A formed side shell of the robot's body is open toward the frame. We need a part that stiffens its edge and fixes it to two posts. It has to serve left and right, so 200 are needed for 100 robots.

Take x from the drive axle and z from the floor. The shell's 3 mm edge lies in one plane. Its supplied outline has a nearly straight front at about x = 184, a back at −267 near the foot and −122 at the waist, and a top at about 1,030. The base plate's top is at 91.

The posts stand at x = 75 and −100, 6 mm inside the shell's edge, with M4 screws at z = 272, 735 and 932.

These pass through the plane: a gearhead (x ±30, up to z = 115 when it rises), and two 20 mm square stubs at (25, 794) and (25, 968). On the right side a 4 mm cable also passes, close under the upper stub. Expect a 75 N push from a passer-by.

The 6 mm gap between posts and shell sets the thickness, and everything lies in one plane. That makes it a flat part, routed from 6 mm ABS. ABS also bonds well to a formed ABS shell.

The outline follows the shell's outer skin, so the shell's edge lands on the liner's face. It starts 0.5 mm above the base plate.

Four openings leave a frame with three crossbars, 40, 40 and 32 mm high, centred on the screw heights. Six 5 mm holes in them take melted-in M4 inserts. The lowest opening runs out at the foot and lets the gearhead rise. The upper two pass the stubs, the topmost also the cable, in the 10 mm under its stub, and the large one saves weight. Inside corners have 15 mm radii.

Nothing is handed, so the same piece fits either side.

The part in OpenSCAD (millimetres):

```openscad
// Liner. Closes a side shell toward the frame. Drawn as seen from the right: y is its height.

$fn = 96;

BAND = 110;  // half the width between the left and right liners
LINER_T = 6;
RIM = BAND + LINER_T;  // a side shell's trimmed edge
HEM_Z = 85;
CROWN_X = -50;  // where the body is widest
// each row: z, front, corner, width, back
CAPE = [
    [30, 184, 210, 274, -283], [190, 184, 209, 274, -279], [330, 184, 208, 270, -268], [460, 184, 202, 256, -240],
    [580, 184, 186, 220, -197], [690, 184, 148, 171, -145], [790, 186, 140, 158, -143], [880, 190, 137, 152, -153],
    [955, 187, 135, 149, -168], [1002, 165, 135, 149, -176], [1028, 130, 135, 149, -179], [1030, 106, 114, 128, -159],
    [1032, 80, 84, 98, -130], [1035, 50, 60, 70, -80]
];
BASE_T = 6;
BASE_Z = HEM_Z + BASE_T;
POST_X = [75, -100];
LINER_SCREW_Z = [272, 735, 932];
SEAM = 0.5;
LINER_WINDOWS = [
    [[-228, 50], [158, 50], [158, 252], [-228, 252]],
    [[-228, 292], [158, 292], [158, 715], [-104, 715], [-200, 450]],
    [[-100, 755], [158, 755], [158, 916], [-100, 916]],
    [[-100, 948], [110, 948], [110, 1000], [-100, 1000]]
];

SIDE_STEPS = 200;
TOP_STEPS = 240;
CROWN_U = 0.3;      // the widest place along a row
SHOULDER_V = 10 / 13;  // where the sides of the outline turn into its top

// The uniform cubic B-spline of these control points at t, from 0 to 1; it runs from the first point to the last.
function along(points, t) =
    let (
        n = len(points),
        net = [2 * points[0] - points[1], each points, 2 * points[n - 1] - points[n - 2]],
        k = min(floor(t * (n - 1)), n - 2),
        f = t * (n - 1) - k,
        weights = [pow(1 - f, 3), 3 * pow(f, 3) - 6 * f * f + 4, 1 + 3 * f * (1 + f - f * f), pow(f, 3)]
    )
    weights * [for (i = [0:3]) net[k + i]] / 6;

// A level row from its left half, anticlockwise seen from above.
function both_sides(half, z) = [
    for (p = half) [p.x, p.y, z],
    for (i = [len(half) - 1:-1:0]) [half[i].x, -half[i].y, z]
];

function cape_row(z, front, corner, width, back) =
    let (
        rise = (width - corner) / (0.62 * (front - CROWN_X)),
        stub = min(85, corner - 50)
    )
    both_sides([
        [front + (RIM - stub) / 40, stub],
        [front + (RIM - corner + 28) / 40, corner - 28],
        [front + (RIM - corner) / 40, corner],
        [front - 30, corner + 28 * rise],
        [CROWN_X + 0.38 * (front - CROWN_X), width],
        [CROWN_X + 0.4 * (back - CROWN_X), width],
        [CROWN_X + 0.83 * (back - CROWN_X), 0.75 * width],
        [back, 0.3 * width]
    ], z);

cage = [for (c = CAPE) cape_row(c[0], c[1], c[2], c[3], c[4])];

// The body's skin, across at height parameter v and upward at row parameter u.
function level_curve(v) = [for (j = [0:len(cage[0]) - 1]) along([for (row = cage) row[j]], v)];
function rising_curve(u) = [for (row = cage) along(row, u)];

// Where a curve passes the rim, between a parameter outside it and one inside it.
function crossing(points, outer, inner, n = 30) =
    let (m = (outer + inner) / 2)
    n == 0 ? m
    : along(points, m).y > RIM ? crossing(points, m, inner, n - 1)
    : crossing(points, outer, m, n - 1);

function side_view(p) = [p.x, p.z];

module outline() {
    levels = [for (i = [0:SIDE_STEPS]) level_curve(SHOULDER_V * i / SIDE_STEPS)];
    shoulder = levels[SIDE_STEPS];
    u_front = crossing(shoulder, CROWN_U, 0);
    u_back = crossing(shoulder, CROWN_U, 0.5);

    front = [for (c = levels) side_view(along(c, crossing(c, CROWN_U, 0)))];
    top = [
        for (i = [1:TOP_STEPS - 1])
            let (c = rising_curve(u_front + (u_back - u_front) * i / TOP_STEPS))
            side_view(along(c, crossing(c, SHOULDER_V, 1)))
    ];
    back = [
        for (i = [SIDE_STEPS:-1:0])
            let (c = levels[i])
            side_view(along(c, crossing(c, CROWN_U, 0.5)))
    ];
    polygon(concat(front, top, back));
}

module windows() {
    for (corners = LINER_WINDOWS)
        offset(r = 15) offset(delta = -15) polygon(corners);
    for (x = POST_X, z = LINER_SCREW_Z)
        translate([x, z]) circle(2.5);
}

module liner() {
    linear_extrude(LINER_T)
        difference() {
            intersection() {
                outline();
                translate([-2000, BASE_Z + SEAM]) square([4000, 1100 - BASE_Z - SEAM]);
            }
            windows();
        }
}

liner();
```
